- Guides one of two steel pins that keep a castor crossbar square as it is lowered and raised.
- Datum: the top of the aluminium shelf that it sits in. The shelf is 6 mm thick, with a 14 mm hole.
- Pin: stainless, 9.98 mm in diameter, upright, sliding 30 mm both ways by hand.
- A plastic collar, 4 mm high with a 13.4 mm bore, is pushed on against the shelf's underside. Its lower 1.2 mm is widened to 14.5 mm to catch on this part.
- The raised crossbar stops 16 mm below the shelf.
- The steel base of the lifting rod's guide stands on the shelf beside one of the two bushes. Its nearest corner is 11.0 mm from that bush's axis, and can shift 0.1 mm either way in its hole.
- Side load: if one castor catches with 57 N, 148 mm from the lifting rod, the pin 66 mm from that rod gets 57 × 148 / 66 = 128 N.
- No grease, as grit would stick to it. Water and dust are usual.
- Two per machine, 2,000 a year.

A dry pin in wet grit asks for a bearing that neither rusts nor needs grease, so acetal it is. The pin needs 0.12 mm of play, enough for the two pins not to bind against the rod's own guide. A 10.1 mm bore would miss that: the press in the shelf closes it by about 0.05 mm, which would leave 0.07 mm. So the bore is turned to 10.15 mm, which leaves 0.12 mm. It is 13 mm long, so 128 N presses with 128 / (10 × 13) = 1 MPa.

The body is 14.05 mm, a light press in the 14 mm hole. Plastic relaxes, and the pin drags the bush both ways, so the press alone won't hold it. A 21 mm rim, 3 mm high, stops it on top. A 22 mm rim would have no room beside the base of the rod's guide, whose corner is 11.0 mm from the axis and can come 0.1 mm nearer. The 21 mm rim leaves 0.4 mm. Below the shelf a 13.35 mm neck ends in a barb of 14.05 mm, which still passes the hole with the body. The collar snaps over the barb and stops the bush from rising.

Seat, barb and bore are turned from rod in one chucking, which keeps them concentric. At 2,000 a year that needs no mould.

The part in CadQuery (millimetres):

```python
"""Lift bush."""

import cadquery as cq

SHELF_Z = 58
SHELF_TOP = 64
PIN_D = 10
BUSH_D = 14
BUSH_NECK = 13.4
BUSH_BARB = 1.2
BUSH_COLLAR_T = 4


bore, r, neck, shelf = PIN_D / 2 + 0.075, BUSH_D / 2 + 0.025, BUSH_NECK / 2 - 0.025, SHELF_Z - SHELF_TOP  # the press closes the bore by 0.05
end = shelf - BUSH_COLLAR_T
bush = (
    cq.Workplane("XZ")
    .polyline([(bore, end), (neck, end), (r, end + BUSH_BARB - 0.2), (r, end + BUSH_BARB), (neck, end + BUSH_BARB), (neck, shelf), (r, shelf),
               (r, 0), (10.5, 0), (10.5, 2.5), (10, 3), (bore, 3)])  # the rim clears the base of the rod's guide
    .close()
    .revolve(360, (0, 0, 0), (0, 1, 0))
)

result = bush
```
